The front end of a toy's display spindle, 2.0 mm across and turning at about 31 rpm, needs a bearing in a painted steel panel only 0.25 mm thick, through a 3.3 mm hole. A 4 g disc on the spindle runs 0.95 mm behind the panel, a clear cover lies 1.2 mm in front of it, and the bearing is in full view; 200,000 are made a year, and nobody oils it after sale. The spindle's full diameter ends 0.2 mm in front of the panel's face, followed by a 0.3 mm chamfer, and its end play lets it slide 0.25 mm back.

A 2 mm spindle running in the bare sheet would have 0.25 mm of bearing length and would soon wear the hole oval. A headed steel eyelet carries the bore through 0.8 mm of head, the sheet and the rolled end, 1.4 mm in all. The spindle's full diameter bears on the rear 0.8 mm of that, or 0.55 mm when it has slid back, which is still over twice what the bare sheet gives.

The bore is 2.1 mm, 0.1 mm over the spindle. The 3.2 mm shank enters the panel's hole, and its end is rolled over to 4 mm. C10C is soft enough to roll without splitting. The rolled end stands 0.35 mm behind the panel and leaves 0.6 mm to the disc.

In front, an 8.5 mm flange spreads the clamping over the thin sheet and hides the hole's edge. The whole head is 0.8 mm high, which keeps it 0.4 mm off the cover. A low 4 mm boss surrounds the bore. Being visible, the piece is tumbled and blackened.

The model, in build123d:

```python
"""Eyelet."""

from build123d import *

TIN_T = 0.25
EYELET_D, EYELET_H, EYELET_BOSS_D = 8.5, 0.8, 4
EYELET_SHANK_D = 3.2
SEAT_D = 2
PIVOT_PLAY = 0.1


def turned(*points):
    """A solid of revolution about Z from (diameter, z) corners."""
    with BuildPart() as part:
        with BuildSketch(Plane.XZ):
            with BuildLine():
                Polyline([(d / 2, z) for d, z in points], close=True)
            make_face()
        revolve(axis=Axis.Z)
    return part.part


def hollow_rivet(d, bore, grip, head_d, head_h, staked):
    """The corners of a tube's end that hangs from z = 0, spread to a head or still straight."""
    if staked:
        return [(d, 0), (d, -grip), (head_d, -grip), (head_d, -grip - head_h), (bore, -grip - head_h)]
    end = -grip - head_h * (head_d**2 - bore**2) / (d**2 - bore**2)
    return [(d, 0), (d, end), (bore, end)]


def eyelet_profile(staked):
    bore = SEAT_D + PIVOT_PLAY
    return [(bore, EYELET_H), (EYELET_BOSS_D, EYELET_H), (EYELET_BOSS_D + 0.6, EYELET_H - 0.3), (EYELET_D - 0.4, EYELET_H - 0.3), (EYELET_D, EYELET_H - 0.5), (EYELET_D, 0), *hollow_rivet(EYELET_SHANK_D, bore, TIN_T, EYELET_SHANK_D + 0.8, 0.35, staked)]


staked = True

result = turned(*eyelet_profile(staked))
```
